- Keeps cables inside a robot shoulder away from a fast-turning hollow shaft, and keeps the gear grease in.
- Datum: the reducer's mounting face; + is toward its output.
- Output flange: bore 58, from +15 to +52, then a recess 64 wide up to its face at +55. The part turns with it, through 235°.
- Input shaft: bore 60, from +15 down to −38, at up to 2,100 rpm. It must not be touched.
- Housing: a 58 × 72 × 7 lip seal lies from −41 to −48, and behind it a 60 mm hole runs to the housing's end at −63.
- A cable bundle 16 mm thick passes through and needs room to twist.
- 20 a year.

The tube is held at one end only, and must run true through a shaft that leaves 1 mm round it.

It is turned from C45 tube, 116 mm long. A 25 mm length at 58.04 mm is pressed into the output's bore. A collar 62 mm across and 3 mm thick stops it flush in the recess.

Beyond the press seat the outside drops to 57.94 mm, so it slides through the bore and clears the input shaft by 1 mm. The same surface is the seal's track. From −38 to −51 it must be plunge-ground after turning, to Ra 0.2 to 0.8 µm, as the spiral that a turning tool leaves can carry grease past the lip. The tube ends at −61, 13 mm past the seal and 2 mm inside the housing.

The tube enters the seal against its lip, and a 58 mm seal asks for an end of about 54 mm. The last 6 mm therefore taper to 54 mm, at 18° to the axis. A short chamfer to 56.8 mm would leave the tip 2.8 mm too wide, and could fold the lip back and let the grease out. After turning, the taper must be polished and its corner at the full diameter, which the program draws sharp, must be rounded, so that they do not nick the lip, which is greased before the tube goes in.

The bore is 51 mm, which leaves a 3.5 mm wall and ample room for a 16 mm bundle to twist. Both mouths are chamfered by 1 mm so that they do not cut the cables. A 53 mm bore would open to 55 mm at its chamfered mouth, wider than the tapered tip.

The part in CadQuery (millimetres):

```python
"""J2 cable tube. z = 0 is the collar's outer face, at +55 from the brief's datum; z runs toward the seal, against the brief's +."""

import cadquery as cq

PRESS = 0.04
TUBE = 58


def cable_tube(tube, length):
    """Shields the cables from the reducer's input: pressed into its output, with a seal on the far end."""
    a, b = tube / 2 - 3.5, (tube + PRESS) / 2
    # The far end tapers over 6 mm, to open the seal's lip as it enters
    profile = [(a + 1, 0), (b + 2, 0), (b + 2, 3), (b, 3), (b, 28), (b - 0.05, 29), (b - 0.05, length - 6), (b - 2, length), (a + 1, length), (a, length - 1), (a, 1)]
    return cq.Workplane("XZ").polyline(profile).close().revolve(360, (0, 0), (0, 1))


result = cable_tube(TUBE, 116)
```
